The shaft of a 500 W servo motor carries its rotor, and its front end is the output. Stations are behind the mounting face. The output end is 19 h6 and stands out 35 mm, with a 6 mm keyway, 25 mm long and open at the tip, and an M6 end thread. The pilot on the mounting face reaches forward to -3, and a 20 mm seal lip runs between -3 and 2. A bearing of 20 mm bore lies from 4.5 to 18.5, with a 1.2 mm circlip ahead of it; one of 15 mm bore lies from 104.5 to 115.5. The rotor core and its two end plates, 22 mm in the bore, fill 33 to 92, and the core is keyed by a 3.9 mm tab. An encoder hub of 8 mm bore starts at 123, with set screws at 127.5. Loads are 390 N radial at -22.5, 150 N axial and 4.8 N m peak. 10,000 are made a year.

Bending peaks near the front bearing: 390 × 34 = 13.3 N m, about 17 MPa on 20 mm. Medium-carbon C45 is ample, and it can be hardened where the seal lip runs. The shaft is turned from bar, and its five fits are ground between centres so that they run true to each other.

Diameters fall away from a 26 mm collar in both directions, so everything slides on from its own end. The collar stops the front bearing at 18.5 and the first rotor plate at 33. The core seat is 22.03 mm for a press fit, and a 4 mm keyway takes the tab. Undercuts let parts seat against the shoulders.

A 45° step at -6 stops the coupling hub 3 mm ahead of the pilot and clear of the seal. The 7.99 mm encoder stub has a 0.5 mm flat under one set screw, which keeps the hub from slipping round.

The part in OpenSCAD (millimetres):

```openscad
// Shaft. Both keyways and the flat on its tail face +X.

$fn = 96;
eps = 0.01;

LEAD = 0.5;
FRONT_BEARING = [20, 47, 14];
REAR_BEARING = [15, 35, 11];
FRONT_BEARING_AT = 4.5;
REAR_BEARING_AT = 104.5;
FRONT_BEARING_END = FRONT_BEARING_AT + FRONT_BEARING[2];
REAR_BEARING_END = REAR_BEARING_AT + REAR_BEARING[2];
SHAFT_CLIP_D = 19;
SHAFT_CLIP_T = 1.2;
CLIP_PLAY = 0.1;
SHAFT_D = 19;
SHAFT_OUT = 35;
SHAFT_STEP = -6;  // a hub stops on this 45 degree step, clear of pilot and seal
STEP_H = 0.3;
SEAL_LEAD = 1;
KEY_W = 6;
KEY_L = 25;
KEY_DEPTH = 3.5;
END_THREAD = 6;
END_THREAD_L = 20;
END_DRILLED = 23;
END_CENTRE = 3.6;  // radii of the 60 degree centres
TAIL_CENTRE = 1.5;
COLLAR_D = 26;
SEAT_D = 22.03;  // seat and stub (8 g6) are ground with the journals
NECK_D = 20;
TAIL_D = 10;
STUB_D = 7.99;
CORE_KEY_W = 4;
CORE_KEY_FLOOR = 10.1;
STUB_AT = 122;
SHAFT_END = 139;
STUB_FLAT = 0.5;
FLAT_L = 6;
UNDERCUT_W = 2;
UNDERCUT_DEPTH = 0.25;
CORE_AT = 35;
ROTOR_SHEETS = 110;
ROTOR_T = 0.5;
ROTOR_L = ROTOR_SHEETS * ROTOR_T;
PLATE_T = 2;
HUB_AT = 123;
SET_SCREW_Z = 4.5;

SEAT_START = CORE_AT - PLATE_T;
SEAT_END = CORE_AT + ROTOR_L + PLATE_T + 1;
SHAFT_CLIP_AT = FRONT_BEARING_AT - SHAFT_CLIP_T;

// (radius, z) points, from the drive end to the tail
SHAFT_FRONT = [
    [SHAFT_D / 2 - 0.7, -SHAFT_OUT],
    [SHAFT_D / 2, 0.7 - SHAFT_OUT],
    [SHAFT_D / 2, SHAFT_STEP],
    [SHAFT_D / 2 + STEP_H, SHAFT_STEP + STEP_H],
    [FRONT_BEARING[0] / 2, SHAFT_STEP + SEAL_LEAD],
    [FRONT_BEARING[0] / 2, FRONT_BEARING_END],
    [COLLAR_D / 2 - LEAD, FRONT_BEARING_END],
    [COLLAR_D / 2, FRONT_BEARING_END + LEAD],
];
SHAFT_REAR = [
    [COLLAR_D / 2, SEAT_START],
    [SEAT_D / 2, SEAT_START],
    [SEAT_D / 2, SEAT_END],
    [NECK_D / 2, SEAT_END + 3],
    [NECK_D / 2, REAR_BEARING_AT],
    [REAR_BEARING[0] / 2, REAR_BEARING_AT],
    [REAR_BEARING[0] / 2, REAR_BEARING_END - LEAD],
    [REAR_BEARING[0] / 2 - LEAD, REAR_BEARING_END],
    [TAIL_D / 2, REAR_BEARING_END],
    [TAIL_D / 2, STUB_AT],
    [STUB_D / 2, STUB_AT],
    [STUB_D / 2, SHAFT_END - LEAD],
    [STUB_D / 2 - LEAD, SHAFT_END],
];
SHAFT_GROOVES = [  // radius of the floor, from, to
    [SHAFT_CLIP_D / 2, SHAFT_CLIP_AT - CLIP_PLAY, FRONT_BEARING_AT],
    [FRONT_BEARING[0] / 2 - UNDERCUT_DEPTH, FRONT_BEARING_END - UNDERCUT_W, FRONT_BEARING_END],
    [SEAT_D / 2 - UNDERCUT_DEPTH, SEAT_START, SEAT_START + 1],
    [REAR_BEARING[0] / 2 - UNDERCUT_DEPTH, REAR_BEARING_AT, REAR_BEARING_AT + UNDERCUT_W],
    [STUB_D / 2 - UNDERCUT_DEPTH, STUB_AT, STUB_AT + 1],
];
FLAT_START = HUB_AT + SET_SCREW_Z - FLAT_L / 2;
CORE_KEY_START = CORE_AT + 0.2;  // the middle of the keyway's round end

// Half section of the turned shaft, grooves included.
module section() {
    difference() {
        polygon(concat([[0, -SHAFT_OUT]], SHAFT_FRONT, SHAFT_REAR, [[0, SHAFT_END]]));
        for (g = SHAFT_GROOVES)
            translate([g[0], g[1]])
                square([COLLAR_D / 2 - g[0], g[2] - g[1]]);
    }
}

// Round-ended cutter on the +X side; z0 and z1 are the middles of its ends.
module keyway(width, floor_x, z0, z1) {
    translate([floor_x, 0, 0])
        rotate([90, 0, 90])
            linear_extrude(width)
                hull()
                    for (z = [z0, z1])
                        translate([0, z])
                            circle(d = width);
}

// 60 degree centre of radius r at z = 0, pointing up.
module centre(r) {
    translate([0, 0, -eps])
        cylinder(h = r / tan(30) + eps, r1 = r + eps * tan(30), r2 = 0);
}

difference() {
    rotate_extrude() section();

    keyway(KEY_W, SHAFT_D / 2 - KEY_DEPTH, -SHAFT_OUT - KEY_W, -SHAFT_OUT + KEY_L - KEY_W / 2);
    // the core's keyway runs out over the cone behind the seat
    keyway(CORE_KEY_W, CORE_KEY_FLOOR, CORE_KEY_START, SEAT_END + 3 + CORE_KEY_W / 2);

    translate([STUB_D / 2 - STUB_FLAT, -STUB_D / 2, FLAT_START])
        cube([2, STUB_D, FLAT_L]);

    // end thread and both centres
    translate([0, 0, -SHAFT_OUT]) {
        translate([0, 0, -eps]) {
            cylinder(h = END_THREAD_L + eps, d = END_THREAD);
            cylinder(h = END_DRILLED + eps, r = 2.5);
        }
        centre(END_CENTRE);
    }
    translate([0, 0, SHAFT_END])
        mirror([0, 0, 1])
            centre(TAIL_CENTRE);
}
```
